Two hot-swap power supplies slide into a server from the rear, side by side on its floor. Each needs a bay that guides it to its socket and gives its latch something to hold. That is 4,000 bays a year.

Datum: the supply's middle, the floor's upper face, and the front face of the rear panel.
- Supply: 73.5 wide, 40 high, 185 long, 1 kg; it slides on the floor, and its rear end stands 1 mm behind the datum.
- Latch: a barb on the right side, seen from the server's front, 1.2 proud, 4 high and 5 long, centred 6.6 up; its holding face is 8 mm forward of the panel.
- Floor rivets, 3.2 mm: x ±43.5, at 20 and 152 mm forward.
- Next supply 100 mm to the side; a board tray lies 43.8 mm up.

The floor already carries the supply, so the bay only has to close the other three sides. A hat section of 1 mm galvanised steel does that with four bends, punched and folded without its own tool.

Inside it is 74 x 40.5 mm, which leaves 0.25 mm on each side and 0.5 mm above the supply. That is close enough to lead the card edge into its socket. The bay runs 164 mm forward from the panel, most of the supply's length.

The feet are 12 mm wide and make the bay 98 mm across, so two fit at 100 mm pitch. The top is 41.5 mm up, 2.3 mm under the tray.

A window in the right side, 6.7 mm long and 5.2 mm high, takes the barb. Its rear edge is 0.7 mm behind the barb's holding face, so the latch drops in before the supply is tight.

CAD program (FreeCAD, mm):

```python
"""Supply bay. A hat section on the server's floor, with the seat of a side latch.

x = 0 is the supply's middle, z = TUB_T the floor's upper face (z = 0 is its underside), and y = REAR_Y the front face
of the rear panel. x runs to the right as seen from the server's front, y to the rear, z up.
"""

import math

import FreeCAD as App
import Part
from FreeCAD import Vector

T, R = 1, 1  # thickness, inside bend radius
B = T + R  # from an outside corner to the start of its bend
RIVET_HOLE = 3.3
TUB_T = 1.2
REAR_Y = 969
PSU_W = 73.5
PSU_H = 40
SUPPLY_BAY = (PSU_W + 0.5, PSU_H + 0.5, 805)
BARB_Y = 961
BARB_Z = 7.8


def box(x0, x1, y0, y1, z0, z1):
    """A box between limits."""
    return Part.makeBox(abs(x1 - x0), abs(y1 - y0), abs(z1 - z0), Vector(min(x0, x1), min(y0, y1), min(z0, z1)))


def line(x0, z0, x1, z1):
    """A straight edge of the section."""
    return Part.makeLine(Vector(x0, REAR_Y, z0), Vector(x1, REAR_Y, z1))


def bend(cx, cz, radius, start, end):
    """An arc of the section about (cx, cz), between two angles in degrees from x towards z."""
    angles = [math.radians(a) for a in (start, (start + end) / 2, end)]
    points = [Vector(cx + radius * math.cos(a), REAR_Y, cz + radius * math.sin(a)) for a in angles]
    return Part.Arc(*points).toShape()


def bay_rivets(bay):
    width, _, front = bay
    return [(s * (width / 2 + 6.5), y) for s in (-1, 1) for y in (front + 12, REAR_Y - 20)]


bay = SUPPLY_BAY

width, height, front = bay
x, top = width / 2 + T, TUB_T + height + T
foot = x - T + 12  # outer edge of the foot

section = Part.Wire(
    [
        line(0, top, x - B, top),
        bend(x - B, top - B, B, 90, 0),
        line(x, top - B, x, TUB_T + B),
        bend(x + R, TUB_T + B, R, 180, 270),
        line(x + R, TUB_T + T, foot, TUB_T + T),
        line(foot, TUB_T + T, foot, TUB_T),
        line(foot, TUB_T, x + R, TUB_T),
        bend(x + R, TUB_T + B, B, 270, 180),
        line(x - T, TUB_T + B, x - T, top - B),
        bend(x - B, top - B, R, 0, 90),
        line(x - B, top - T, 0, top - T),
        line(0, top - T, 0, top),
    ]
)
half = Part.Face(section).extrude(Vector(0, front - REAR_Y, 0))
hat = half.fuse(half.mirror(Vector(0, 0, 0), Vector(1, 0, 0))).removeSplitter()

rivets = [Part.makeCylinder(RIVET_HOLE / 2, 4, Vector(rx, ry, TUB_T - 2)) for rx, ry in bay_rivets(bay)]
latch_seat = box(x - T, x, BARB_Y - 6, BARB_Y + 0.7, BARB_Z - 2.6, BARB_Z + 2.6)

result = hat.cut(rivets).cut(latch_seat)
Part.show(result)
```
